In a narrow syringe pump, a motor stands over the plunger's rider and drives it by a screw that points down. The shelf holds this motor. Datum: middle of the pump's front face at its foot; y rearward, z up.

- It hangs on the rear of the front plate, at y = 10, by two M3 screws at x = ±15, z = 67.
- Motor: NEMA 14, 35.2 mm square, 22 mm pilot, M3 threads 26 mm apart; axis at y = 38, face at z = 62.
- The cover leaves 44.4 mm of width.
- Guide blocks on the front plate reach back to y = 18 and rise to z = 61.4. The rider behind them rises to z = 55.5.
- A slotted switch hangs below at y = 61, with two M3 screws 19 mm apart along x and its leads going up.
- Thrust on the screw: about 110 N with the motor stalled, up or down.
- Three pumps per instrument, 300 a year.

Everything moving comes up close underneath, so the stiffness has to come from above. The motor stands on a 6 mm floor between two ribs that rise 10 mm beside it. The shelf is 43.6 mm wide and the motor's pocket 35.8 mm, which leaves ribs of 3.9 mm.

At the front, the underside is cut back to y = 18.5 and up to z = 62. The guide blocks pass there with 0.5 mm behind them and 0.6 mm above. The floor's underside at z = 56 clears the rider by 0.5 mm.

That cut leaves little floor joined to the front wall, so I let the ribs' upper 10 mm carry the bending alone: 110 N × 17.9 mm over 2 × 3.9 × 10² / 6 = 130 mm³ gives 15 MPa.

Motor screws sit in counterbores from below, where the rider would meet their heads. The shelf is milled from 6061 in two set-ups, and its edge threads are drilled in a jig.

The model, in build123d:

```python
"""Pump shelf."""

from build123d import *

UP = (0, 0, 1)
DOWN = (0, 0, -1)
RIGHT = (1, 0, 0)
FRONT = (0, -1, 0)
CUT = Mode.SUBTRACT
PITCH = {2: 0.4, 2.5: 0.45, 3: 0.5, 4: 0.7, 5: 0.8}
CLEAR = {2: 2.4, 2.5: 2.9, 3: 3.4, 4: 4.5, 5: 5.5}
COUNTERBORE = {2.5: 5, 3: 6, 4: 7.5}
LEAD_IN = 0.3
CORNER_R = 3.2  # inside corners that a 6 mm cutter leaves
NEMA = {  # side, hole pitch, thread, pilot, corner
    23: (56.4, 47.14, 0, 38.1, 4), 17: (42.3, 31, 3, 22, 4.5), 14: (35.2, 26, 3, 22, 3.5), 11: (28, 23, 2.5, 22, 2.5)}
SWITCH_HOLES = 19
SWITCH_LEADS = (7.6, 2.54)
SWITCH_WINDOW_W = 4.6
PUMP_W = 46.8
PUMP_D = 107.5
PUMP_SHEET = 1.2
PUMP_FRONT_T = 10
PUMP_PLATE_W = PUMP_W - 2 * PUMP_SHEET - 0.2
PUMP_SHELF_Z, PUMP_SHELF_TOP, PUMP_SHELF_Y, PUMP_SHELF_SCREWS = (56, 62), 72, 66, (-15, 15)
PUMP_SCREW_AT = (0, 38)
PUMP_SWITCH_Y = 61
RIDER_Y = (18, 55)


def span(size, middle=0):
    return middle - size / 2, middle + size / 2


def grid(along, across, x=0, y=0):
    return [(x + sx * along / 2, y + sy * across / 2) for sx in (-1, 1) for sy in (-1, 1)]


def on_z(z, points):
    return [(x, y, z) for x, y in points]


def facing(points, way, sink=0):
    return [Plane(Vector(p) - Vector(way) * sink, z_dir=way).location for p in points]


def block(x, y, z, mode=Mode.ADD, r=0, along=Axis.Z):
    """A box between limits, with its edges along one axis rounded."""
    (x0, x1), (y0, y1), (z0, z1) = sorted(x), sorted(y), sorted(z)
    solid = Solid.make_box(x1 - x0, y1 - y0, z1 - z0, Plane((x0, y0, z0)))
    add(solid.fillet(r, solid.edges().filter_by(along)) if r else solid, mode=mode)


def slot(a, b, way, width, depth):
    """A slot with round ends about the points a and b."""
    a, b = Vector(a), Vector(b)
    with BuildSketch(Plane((a + b) / 2, x_dir=b - a, z_dir=way)) as outline:
        SlotCenterToCenter((b - a).length, width)
    extrude(outline.sketch, amount=-depth, mode=CUT)


def hole(points, way, d, depth, lead_in=0):
    with Locations(*facing(points, way)):
        Cylinder(d / 2, depth, align=(Align.CENTER, Align.CENTER, Align.MAX), mode=CUT)
        if lead_in:
            Cone(d / 2, d / 2 + lead_in, lead_in, align=(Align.CENTER, Align.CENTER, Align.MAX), mode=CUT)


def tapped(points, way, m, depth):
    """A blind thread, drilled two pitches deeper."""
    hole(points, way, m, depth)
    hole(points, way, m - PITCH[m], depth + 2 * PITCH[m])


def counterbored(points, way, m, sink, through):
    hole(points, way, COUNTERBORE[m], sink)
    hole(points, way, CLEAR[m], through)


def motor_holes(size, x=0, y=0):
    return grid(NEMA[size][1], NEMA[size][1], x, y)


def lead_window(mouth, way, along, depth):
    """Room for the leads that leave a home switch's base."""
    slot(*(Vector(mouth) + Vector(along) * s for s in span(SWITCH_LEADS[0])), way, SWITCH_WINDOW_W, depth)


PUMP_SHELF_FRONT_SCREWS = [(x, (PUMP_SHELF_Z[1] + PUMP_SHELF_TOP) / 2) for x in PUMP_SHELF_SCREWS]
PUMP_SWITCH_SCREWS = [(x, PUMP_SWITCH_Y) for x in span(SWITCH_HOLES, PUMP_SCREW_AT[0])]

(under, face), room = PUMP_SHELF_Z, NEMA[14][0] + 0.6
with BuildPart() as shelf:
    block(span(PUMP_PLATE_W - 0.6), (PUMP_FRONT_T, PUMP_SHELF_Y), (under, PUMP_SHELF_TOP))
    block(span(room), (PUMP_SCREW_AT[1] - room / 2, PUMP_D), (face, PUMP_SHELF_TOP), CUT, CORNER_R)
    block(span(PUMP_W), (PUMP_FRONT_T, RIDER_Y[0] + 0.5), PUMP_SHELF_Z, CUT)  # the guide blocks run up under its front
    hole([(*PUMP_SCREW_AT, face)], UP, NEMA[14][3] + 0.1, face - under, LEAD_IN)
    counterbored(on_z(under, motor_holes(14, *PUMP_SCREW_AT)), DOWN, 3, 3.1, face - under)
    hole(on_z(face, PUMP_SWITCH_SCREWS), UP, 3, face - under)
    lead_window((PUMP_SCREW_AT[0], PUMP_SWITCH_Y, under), DOWN, RIGHT, face - under)
    tapped([(x, PUMP_FRONT_T, z) for x, z in PUMP_SHELF_FRONT_SCREWS], FRONT, 3, 7)

result = shelf.part
```
